A glass dome, 21 mm across with a flat 26 mm rim, sits in a pocket in the 50 mm round face of an underwater camera housing, 0.2 mm below that face, and something must keep it there when no water presses on it. The face has four M3 threads, 12 mm either side of the centre and 17.5 mm above and below it. The same part fills the view round the dome behind a nose cover, whose 54 × 28 mm opening lies just over 3 mm ahead of the face and whose ribs leave 44.6 mm of height; it is wetted by sea water, and 3,000 are needed a year.

Water pushes the dome into its pocket, so this part only has to stop it falling out. A flat plate does that. It is cut by laser from 3.04 mm 5052-H32, which resists sea water well, and anodised.

The 21.6 mm hole clears the dome and overlaps its rim by 2.2 mm all round. The plate seats on the metal face, not on the glass, so tightening the screws can't crack the rim.

At 60 × 44 mm with 5 mm corners, the plate reaches 3 mm past the opening at each side and 8 mm above and below, and it fits between the ribs. The countersinks are 6.8 mm wide, so their edges start 17.5 − 3.4 = 14.1 mm from the centre. The opening ends at 14 mm, and the screws stay out of sight.

The part in CadQuery (millimetres):

```python
"""Window plate. Keeps the dome's rim in its pocket, and fills the bezel's window round it."""

import cadquery as cq

DOME_D = 21
PLATE, PLATE_T, PLATE_SCREWS = (60, 44, 5), 3.04, [(x, y) for x in (-12, 12) for y in (-17.5, 17.5)]
PLATE_HOLE = DOME_D + 0.6
PLATE_SINK = 6.8

length, width, corner_r = PLATE

plate = (
    cq.Workplane("XY")
    .rect(length, width)
    .extrude(PLATE_T)
    .edges("|Z")
    .fillet(corner_r)
    .faces(">Z")
    .workplane(origin=(0, 0, PLATE_T))
    .hole(PLATE_HOLE)
    .pushPoints(PLATE_SCREWS)
    .cskHole(3.2, PLATE_SINK, 90)
)

result = plate
```
